Maintenance want to read the vacuum on a gripper head with an M5 gauge. There is a tapping point at one corner of the head's frame: a flush M3 screw with a 1 mm hole through it, open to the vacuum below. Design the piece that goes over it. Origin: that screw, on the frame's top face.

The frame's edges are 9 mm away in +x and -y, with a 9 mm bevel across the corner between them. M3 threads are at (5, 9.5) and (-9.5, -5). An O-ring, 7 mm inside with 1.5 mm cord, seals round the screw. The head turns with this piece on it, so nothing may stand out past the frame's edges.

They'd like a choice of reading from above or from the side, with the unused opening closed by a flush M5 x 5 plug. Vacuum is -0.6 bar; 20 needed a year.

Two reading directions from one tapping point means two crossing holes. The M5 port on top goes straight down to the vented screw. A second M5 port enters the middle of the bevel, 5.5 mm above the frame, and meets it. Both take flush plugs, set in thread sealant because a plain M5 thread leaks, so with both in place nothing sticks out when the head turns. A gauge comes off and its plug goes back, in fresh sealant, before the head turns: the bevel is only 6.4 mm from the top port's axis, so a gauge wider than 12.7 mm stands out past it, and one in the side port always does.

The side port is in the bevel so that a gauge screws straight in and hangs outside the frame. In the +y side the frame runs on beneath the port: even at half height, 7 mm up, a gauge wider than 14 mm strikes it, and most are wider.

The block is 14 mm high, so a flush 5 mm plug in the top port ends 1 mm above the side port's thread and doesn't shut the crossing. A flush plug in the side port reaches 0.7 mm into the 4.2 mm top hole and leaves the rest open. It is 23 mm square and follows the frame's edges and its 9 mm bevel, so it adds nothing to the swing. The M3 heads are sunk 3.5 mm, one on each side of the side port's line.

Underneath, a recess 10 mm across and 1.2 mm deep squeezes the 1.5 mm cord by 0.3 mm. The block is milled from 6061-T6, tumbled and anodised: top, sealing face, then side port.

The part in FreeCAD (millimetres):

```python
"""Gauge block. Taps the head's vacuum through the vented screw in the frame: two plugged M5 ports for a gauge."""

import math
import FreeCAD as App
import Part
from FreeCAD import Vector

PITCH = {2: 0.4, 2.5: 0.45, 3: 0.5, 4: 0.7, 5: 0.8, 6: 1.0, 8: 1.0}  # coarse, but for M8 x 1
CLEAR = {2.5: 2.9, 3: 3.4, 4: 4.5}
HEAD_BORE = {3: (6.2, 3.5), 4: (7.6, 4.5)}  # counterbores for ISO 4762 heads: diameter, depth
DRILL_POINT = 140
PORT_THREAD = 6.5
FRAME_W = 132
FRAME_CORNER = 9
CUP_XY = 57
GAUGE_W, GAUGE_H, GAUGE_INNER, GAUGE_PORT_Z = 23, 14, 4, 5.5  # the side port's plug passes under the top one's
GAUGE_OUT = FRAME_W / 2 - CUP_XY
GAUGE_IN = GAUGE_W - GAUGE_OUT
GAUGE_BEVEL = GAUGE_OUT - FRAME_CORNER / 2  # the bevel's middle, in +x and -y
GAUGE_SIDE_DRILL = 7.5  # past the top hole's axis, short of its far wall
GAUGE_SCREWS = [(5, 9.5), (-9.5, -5)]
GAUGE_RING_BORE = (10, 1.2)
Y = Vector(0, 1, 0)
Z = Vector(0, 0, 1)


def point_length(d):
    return d / 2 / math.tan(math.radians(DRILL_POINT / 2))


def bore(d, depth, x=0, y=0, z=0):
    """A cylinder down from (x, y, z)."""
    return Part.makeCylinder(d / 2, depth, Vector(x, y, z - depth))


def blind_hole(d, depth):
    """A drilled hole with its point, down from the origin."""
    tip = Part.makeCone(0, d / 2, point_length(d), Vector(0, 0, -depth - point_length(d)))
    return bore(d, depth).fuse(tip)


def tapped_hole(size, thread, drilled):
    return bore(size, thread).fuse(blind_hole(size - PITCH[size], drilled)).removeSplitter()


def outline(corners):
    """A face from corners (x, y)."""
    points = [Vector(x, y, 0) for x, y in corners]
    return Part.Face(Part.makePolygon(points + points[:1]))


GAUGE_OUTLINE = [(-GAUGE_IN, -GAUGE_OUT), (GAUGE_OUT - FRAME_CORNER, -GAUGE_OUT), (GAUGE_OUT, FRAME_CORNER - GAUGE_OUT),
                 (GAUGE_OUT, GAUGE_IN), (GAUGE_INNER - GAUGE_IN, GAUGE_IN), (-GAUGE_IN, GAUGE_IN - GAUGE_INNER)]

block = outline(GAUGE_OUTLINE).extrude(Z * GAUGE_H)
block = block.cut(bore(5 - PITCH[5], GAUGE_H, z=GAUGE_H))
block = block.cut(bore(5, PORT_THREAD, z=GAUGE_H))
for x, y in GAUGE_SCREWS:
    block = block.cut(bore(CLEAR[3], GAUGE_H, x, y, GAUGE_H))
    block = block.cut(bore(*HEAD_BORE[3], x, y, GAUGE_H))

side_port = tapped_hole(5, PORT_THREAD, GAUGE_SIDE_DRILL)  # in the bevel, where a gauge clears the frame
side_port.Placement = App.Placement(Vector(GAUGE_BEVEL, -GAUGE_BEVEL, GAUGE_PORT_Z),
                                    App.Rotation(Z, -45) * App.Rotation(Y, 90))
block = block.cut(side_port)
block = block.cut(bore(*GAUGE_RING_BORE, z=GAUGE_RING_BORE[1]))

result = block.removeSplitter()
Part.show(result)
```
